Keep a 60 × 78 × 10 mm ball bearing from creeping out of its seat in a robot joint. The bearing's outer ring slides in the seat, and another bearing locates the joint, so only stray axial pushes arrive. From the bearing's axis: a turning collar of 64 mm passes through the middle, the outer ring's face begins at 67 mm diameter, and the casting offers four M4 threads on 86 mm, in a flat boss with 97 mm of free room. Each robot has two such joints, which makes 240 pieces a year.

A flat ring is enough, because the push is small and the seat's face already sets the height. I cut it by laser from 2 mm stainless sheet, which needs no coating, and tumble the edges.

The 74 mm bore covers the outer ring by 2 mm all round. It stays well outside 67 mm, where the ring's face begins, and leaves 5 mm to the turning collar. Outside it measures 96 mm, so it drops into the 97 mm room and keeps 2.75 mm of metal beyond each hole.

The four holes are 4.5 mm on the 86 mm circle. Their play does no harm, since the ring only covers the bearing and centres nothing.

The model, in OpenSCAD:

```openscad
// Bearing retainer.

$fn = 192;

clear_m4 = 4.5;

// keeps an arm bearing's outer ring in its seat
bore = 74;
od = 96;
thick = 2;
retainer_pcd = 86;

module ring(pcd, count, start = 0) {
    for (k = [0 : count - 1])
        rotate(start + 360 * k / count)
            translate([pcd / 2, 0])
                children();
}

module retainer_holes() {
    ring(retainer_pcd, 4)
        circle(d = clear_m4);
}

linear_extrude(thick)
    difference() {
        circle(d = od);
        circle(d = bore);
        retainer_holes();
    }
```
